Top cover of a 16 g camera quadcopter; 100,000 a year. Datum: centre axis, z from the floor, lens toward −y.
- Circuit board: X-shaped, arms on the diagonals, top at z 16.0. The cover holds it down; under it the cell stands on a foam cushion that presses it up. Its rear edge, at y 10.7, lies in the rim, over the charging socket.
- Motors: 6 mm, at (±16, ±16), tops at z 20.2. The cover stops them rising.
- Propellers: hubs 2.9 mm, undersides at z 21; blades sweep 15.5 mm radius, never below z 23.5.
- Lower shell: rim at z 15.6. Outside each motor a spring loop has a bar 4.55 mm from the motor's axis, underside z 16.85, opening 4.8 mm wide; it can spring 0.45 mm. Pegs of 1 mm stand 15.1 mm out on the diagonals, up to z 17.8.
- Camera: axis z 15.6, barrel 5.8 mm, front y −16.4; holder 6.6 mm square, y −11.4 to −9.6, with 1 mm foam on top to squeeze to 0.6.
- Openings: switch lever at the rear, 1.3 mm wide, 1.5 mm travel, top below z 17.4; 1.13 mm cable at +x, up to z 17.2.
- Falls of 2 m.

At this volume the cover is an ABS injection moulding, 0.9 mm thick over the canopy. The walls are drafted so that two mould plates open straight, without slides.

The crown stands at z 23.2 in the middle, outside the blades' sweep, and falls to about 20.4 toward the motors. Each motor gets a cowl with 0.12 mm radial clearance at the top, and a ring 0.1 mm above the can that stops it rising. The bosses leave 0.16 mm round the pegs, so a cover that sits off centre can push a motor 0.04 mm askew, about 0.3°, which is too little to matter in flight. The collar's 4 mm bore leaves 0.55 mm round the hub.

The neck between cowl and collar, on which the ring hangs, is 0.7 mm thick, because the cowl's shoulder stands at z 20.9, still well under the blades. A shoulder at z 20.3, level with the ring's underside, would leave only 0.34 mm, which in ABS may fill badly and crack in a fall.

Each catch is 4.4 mm wide and reaches 5 mm from the motor's axis, which hooks 0.45 mm behind the loop's bar. Its underside slopes at 45° to spread the loop. Its top is at z 16.7, leaving 0.15 mm so that the loop is sure to close. The cell's cushion takes up this play by lifting board and cover, and the ring then stands 0.25 mm above the can.

Along the arms the rim is cut back to z 16.0 and stands on the board. Four 2.8 mm bosses do the same and take the pegs. The upper half of the camera's barrel is moulded on, with a pocket that squeezes the foam. The pocket's roof is at z 19.35, so that the cover's lift of 0.15 mm brings the foam to 0.6 mm; a roof at z 19.5 would leave it at 0.75. Flat ground meets the front cowls first, which reach 3.7 mm further forward, but a stone or a table's edge can strike the nose in a fall. The top of the nose's square base therefore stands at z 20.25, which makes it 0.9 mm thick over the pocket, like the canopy. At z 19.95, half the base's width above the camera's axis, it would be only 0.6 mm.

The part in build123d (millimetres):

```python
"""Upper shell."""

import math
from functools import cache
from build123d import *

MOTOR_SQUARE = 32
ARM = MOTOR_SQUARE / math.sqrt(2)  # centre to motor axis
ARM_ANGLES = {"front left": -45, "front right": -135, "rear right": 135, "rear left": 45}
SEAM = 15.6  # where the shells meet, and the camera's axis
UPPER_WALL = 0.9
DRAFT, DEEP_DRAFT = 1, 0.6
PLAY = 0.1
SCOOP_AT = {-90: 15.8, 0: 16, 90: 18, 180: 16}  # centre of each scoop, by the way that it faces
BULGE_AT, BULGE_HALF, BULGE_R, ARM_END = 16.2, 3.6, 7, 21
CROWN, CROWN_R, CROWN_REACH, SADDLE_AT, SADDLE = 23.2, 50, 14, 19.5, 20.4
CANOPY_INSET, CANOPY_DRAFT, CANOPY_EDGE = 0.15, 2, 0.7
CHEEK_FRONT, CHEEK_SIDE, CHEEK_REAR = 10.1, 10.15, 10.95
CHEEK_END, CHEEK_HALF, CHEEK_CORNER = 14.6, 4, 0.9
CHEEK_CROWN, CHEEK_CROWN_R, CHEEK_EDGE = 22.3, 44, 0.9
EYELET_X = 11.45
POD_R = 4.4
COWL_PLAY = 0.12
COWL_R, SHOULDER_R, SHOULDER, COWL_ROUND = 4.3, 3.7, 20.9, 0.35  # the shoulder's height leaves 0.7 in the neck that carries the motor's stop
COLLAR_R, COLLAR_TOP, COLLAR_BORE, COLLAR_LIP = 3.25, 22.3, 4, 0.25
LOOP_IN_R = 4.55
LOOP_OUT_R = 5.2
LOOP_BAR = 16.85
LOOP_TOP = 18.2
CATCH_W, CATCH_R, CATCH_RAMP, LEAD_IN = 4.4, 5, 0.45, 0.3
CATCH_TOP = LOOP_BAR - 0.15  # play beyond the mouldings' 0.1, so that the loops close; the cell's cushion takes it up
POST_AT = 15.1
PEG_HOLE = 1.3
BOSS_D = 2.8
BASE_W, BASE_Y, BASE_EDGE = 8.7, -12.4, 0.5
BARREL_R, NOSE_R, NOSE_Y, NOSE_EDGE = 4, 3.8, -16.6, 0.7
LIP_R, LIP_T = 2.6, 0.8
MOTOR_D = 6
MOTOR_TOP = 20.2
BOARD_T = 0.8
BOARD_TOP = SEAM + BOARD_T / 2
REAR_SLOT_W = 9.6  # where the board's rear edge lies in the seam, under the switch and over the socket
SWITCH_SIZE = (6.7, 2.6, 1.4)
SWITCH_TRAVEL = 1.5
LEVER = (1.3, 1.5, 0.8)
SENSOR_W = 6.6
SENSOR_Y = (-11.4, -9.6)
LENS_R = 2.9
CAMERA_PAD_SIZE, CAMERA_PAD_ROOM = (5, 3, 1), 0.45  # foam, squeezed to 0.6 by the upper shell once that has lifted by 0.15, holds the sensor down on the flat of its seat
BASE_TOP = SEAM + SENSOR_W / 2 + CAMERA_PAD_ROOM + UPPER_WALL  # a full wall over the pad
COAX_D = 1.13
COAX_RISE_X = 8.2
COAX_TURN_Z = 15


def corners():
    return PolarLocations(0, 4, ARM_ANGLES["rear left"])


def slab(x, y, length, width, radius=0):
    with BuildSketch() as plan:
        with Locations((x, y)):
            RectangleRounded(length, width, radius) if radius else Rectangle(length, width)
    return plan.sketch


def tapered(plan, start, end, angle=DRAFT, edge=0, along=None):
    """A plan drawn from the height start to the height end, narrowing by the draft angle. The far edges (or those along an axis) are rounded."""
    with BuildPart() as body:
        extrude(plan.moved(Pos(Z=start)), end - start, dir=(0, 0, 1))
        draft([f for f in body.faces() if abs(f.normal_at().Z) < 0.5], Plane((0, 0, start), z_dir=(0, 0, end - start)), angle)
        if edge:
            far = body.edges().group_by(Axis.Z)[-1 if end > start else 0]
            fillet(far.filter_by(along) if along else far, edge)
    return body.part


def turned(profile, x=0):
    """A profile of (radius, height) points, turned about an upright axis at x."""
    with BuildPart() as body:
        with BuildSketch(Plane.XZ.move(Pos(x, 0))):
            Polygon(*profile, align=None)
        revolve(axis=Axis((x, 0, 0), (0, 0, 1)))
    return body.part


@cache
def cross_plan(inset):
    r, bulge = BULGE_R - inset, Vector(BULGE_AT, BULGE_HALF - BULGE_R)
    end = Vector(ARM_END, bulge.Y + math.sqrt(r ** 2 - (ARM_END - BULGE_AT) ** 2))
    outline = []
    for facing, distance in SCOOP_AT.items():
        to_scoop = Vector(1, 1) * (distance / math.sqrt(2)) - bulge
        turn = bulge + to_scoop.normalized() * r
        with BuildLine() as quarter:
            Line((end.X, -end.Y), end)
            RadiusArc(end, turn, -r)
            RadiusArc(turn, (turn.Y, turn.X), to_scoop.length - r)
            RadiusArc((turn.Y, turn.X), (end.Y, end.X), -r)
        outline += [edge.rotate(Axis.Z, facing - 45) for edge in quarter.edges()]
    with BuildSketch() as plan:
        make_face(outline)
    return plan.sketch


@cache
def cheek_plan(inset):
    near, far = (CHEEK_END - CHEEK_HALF) / math.sqrt(2), (CHEEK_END + CHEEK_HALF) / math.sqrt(2)
    with BuildSketch() as plan:
        with BuildLine():
            ThreePointArc((-near, -far), (0, -CHEEK_FRONT), (near, -far))
            ThreePointArc((-near, far), (0, CHEEK_REAR), (near, far))
            for s in (1, -1):
                ThreePointArc((s * far, -near), (s * CHEEK_SIDE, 0), (s * far, near))
                Line((s * far, near), (s * near, far))
                Line((s * far, -near), (s * near, -far))
        make_face()
        if inset:
            offset(amount=-inset, kind=Kind.INTERSECTION)
        fillet(plan.vertices(), CHEEK_CORNER / 2 if inset else CHEEK_CORNER + PLAY)
    return plan.sketch


@cache
def camera_nose(way):
    """The upper (1) or lower (-1) half of the barrel and of its square base."""
    with BuildPart() as nose:
        add(tapered(slab(0, BASE_Y + 2, BASE_W, 4, BASE_EDGE), SEAM, BASE_TOP if way > 0 else SEAM - BASE_W / 2, edge=0.35))
        with BuildSketch(Plane.XY.offset(SEAM)) as half:
            Polygon((0, BASE_Y + 1), (0, NOSE_Y), (LIP_R, NOSE_Y), (NOSE_R, NOSE_Y + 0.1), (BARREL_R, BASE_Y + 1), align=None)
            fillet(half.vertices().sort_by(Axis.X)[-2], NOSE_EDGE)
        revolve(axis=Axis((0, 0, SEAM), (0, -way, 0)), revolution_arc=180)
    return nose.part


@cache
def camera_seat():
    """A bore for the lens barrel behind the nose's lip, a square pocket on whose floor the sensor lies, and room for the pad above it"""
    bore, front = LENS_R + PLAY / 2, SENSOR_Y[0] - PLAY
    with BuildPart() as seat:
        with BuildSketch(Plane.XY.offset(SEAM)):
            Polygon((0, front + 1), (0, NOSE_Y - 1), (LIP_R, NOSE_Y - 1), (LIP_R, NOSE_Y + LIP_T), (bore, NOSE_Y + LIP_T), (bore, front + 1), align=None)
        revolve(axis=Axis((0, 0, SEAM), (0, 1, 0)))
        add([tapered(slab(0, front + 1.5, SENSOR_W + 2 * PLAY, 3), SEAM, SEAM + high, DEEP_DRAFT) for high in (SENSOR_W / 2 + PLAY, -SENSOR_W / 2)])
        add(tapered(slab(0, front + 1.5, CAMERA_PAD_SIZE[0] + 3 * PLAY, 3), SEAM, SEAM + SENSOR_W / 2 + CAMERA_PAD_ROOM, DEEP_DRAFT))
    return seat.part


def dome(crown, radius, reach, saddle=None):
    """A spherical roof over the seam; with a saddle it levels out toward the pods."""
    edge = (reach, crown - radius + math.sqrt(radius ** 2 - reach ** 2))
    with BuildPart() as roof:
        with BuildSketch(Plane.XZ):
            with BuildLine():
                line = TangentArc((0, crown), edge, tangent=(1, 0))
                if saddle:
                    line = TangentArc(edge, (SADDLE_AT, saddle), tangent=line % 1)
                    line = TangentArc(line @ 1, (ARM, saddle - 0.25), tangent=line % 1)
                Polyline(line @ 1, ((line @ 1).X, SEAM), (0, SEAM), (0, crown))
            make_face()
        revolve(axis=Axis((0, 0, 0), (0, 0, 1)))
    return roof.part


def roofed(plan, roof, angle, edge=0):
    """Drafted walls on a plan, under a roof, with the eaves rounded."""
    with BuildPart() as body:
        add(tapered(plan, SEAM, CROWN + 0.5, angle))
        add(roof, mode=Mode.INTERSECT)
        if edge:
            walls = [f for f in body.faces() if abs(f.normal_at().Z) < 0.2 and math.hypot(f.center().X, f.center().Y) < ARM_END - 0.5]
            fillet([e for f in walls for e in f.edges() if e.bounding_box().min.Z > SEAM + 1], edge)
    return body.part


@cache
def upper_outside():
    with BuildPart() as catch:
        add(turned([(COWL_R - 0.5, BOARD_TOP), (LOOP_IN_R, BOARD_TOP), (CATCH_R, BOARD_TOP + CATCH_RAMP), (CATCH_R - 0.01, CATCH_TOP), (COWL_R - 0.5, CATCH_TOP)]))
        add(tapered(slab(POD_R, 0, POD_R, CATCH_W), SEAM, LOOP_TOP), mode=Mode.INTERSECT)
    with BuildPart() as cowl:
        with BuildSketch(Plane.XZ) as half:
            with BuildLine():
                Polyline((SHOULDER_R, SHOULDER), (COLLAR_R, SHOULDER), (COLLAR_R - 0.1, COLLAR_TOP), (COLLAR_BORE / 2 + 0.02, COLLAR_TOP),
                         (COLLAR_BORE / 2, COLLAR_TOP - 2 * COLLAR_LIP), (0, COLLAR_TOP - 2 * COLLAR_LIP), (0, SEAM), (COWL_R, SEAM))
                TangentArc((COWL_R, SEAM), (SHOULDER_R, SHOULDER), tangent=(-0.05, 1))
            make_face()
            fillet([v for v in half.vertices() if math.isclose(v.X, SHOULDER_R) or math.isclose(v.X, COLLAR_R - 0.1)], COWL_ROUND)
            fillet([v for v in half.vertices() if math.isclose(v.X, COLLAR_BORE / 2 + 0.02)], COLLAR_LIP)
        revolve(axis=Axis.Z)
        add(catch.part)
    with BuildPart() as shell:
        add(roofed(cross_plan(CANOPY_INSET), dome(CROWN, CROWN_R, CROWN_REACH, SADDLE), CANOPY_DRAFT, CANOPY_EDGE))
        add(roofed(cheek_plan(0), dome(CHEEK_CROWN, CHEEK_CROWN_R, CHEEK_END + 2), DRAFT, CHEEK_EDGE))
        add(camera_nose(1))
        with PolarLocations(ARM, 4, ARM_ANGLES["rear left"]):
            add(cowl.part)
    return shell.part


@cache
def upper_room():
    """All that is hollow in the upper shell"""
    can, roof = MOTOR_D / 2, MOTOR_TOP + PLAY
    with BuildPart() as corner:
        add(turned([(0, SEAM), (can + LEAD_IN, SEAM), (can + LEAD_IN, BOARD_TOP), (can + COWL_PLAY + 0.04, BOARD_TOP + LEAD_IN), (can + COWL_PLAY, roof - 0.35), (can - 0.25, roof),
                    (COLLAR_BORE / 2 + 0.05, roof), (COLLAR_BORE / 2, COLLAR_TOP - 2 * COLLAR_LIP), (0, COLLAR_TOP - 2 * COLLAR_LIP)], ARM))
        with Locations((CHEEK_END - 1.4, 0, SEAM)):  # along arms and pods the rim stands on the board, whose edge shows in the seam
            Box(ARM + LOOP_OUT_R + 2 - CHEEK_END, 2 * LOOP_OUT_R, BOARD_T / 2, align=(Align.MIN, Align.CENTER, Align.MIN))
    with BuildPart() as room:
        add(roofed(cross_plan(CANOPY_INSET + UPPER_WALL), dome(CROWN - UPPER_WALL, CROWN_R - UPPER_WALL, CROWN_REACH, SADDLE - UPPER_WALL), CANOPY_DRAFT))
        add(roofed(cheek_plan(UPPER_WALL), dome(CHEEK_CROWN - UPPER_WALL - PLAY, CHEEK_CROWN_R - UPPER_WALL, CHEEK_END + 2), DRAFT, 0.3))
        add([camera_seat(), tapered(slab(0, CHEEK_REAR, LEVER[0] + SWITCH_TRAVEL + 0.8, 3), SEAM, BOARD_TOP + SWITCH_SIZE[2]),
             tapered(slab(0, CHEEK_REAR, REAR_SLOT_W, 3), SEAM, BOARD_TOP + 3 * PLAY),
             tapered(slab(CHEEK_SIDE, 0, 3, COAX_D + 0.25), SEAM, COAX_TURN_Z + (EYELET_X - COAX_RISE_X + COAX_D) / 2 + PLAY, edge=0.55, along=Axis.X)])
        with corners():
            add(corner.part)
    return room.part


@cache
def upper_bosses():
    """They stand on the flight board over its posts and take the pegs"""
    bore, top = PEG_HOLE / 2 + 0.01, SADDLE - UPPER_WALL
    boss = turned([(bore + 0.2, BOARD_TOP), (BOSS_D / 2, BOARD_TOP), (BOSS_D / 2 + 0.06, SADDLE + PLAY), (0, SADDLE + PLAY), (0, top), (bore - 0.03, top), (bore, BOARD_TOP + LEAD_IN)], POST_AT)
    return [place * boss for place in corners().local_locations]


with BuildPart() as shell:
    add(upper_outside())
    add(upper_room(), mode=Mode.SUBTRACT)
    add(upper_bosses())

result = shell.part
```
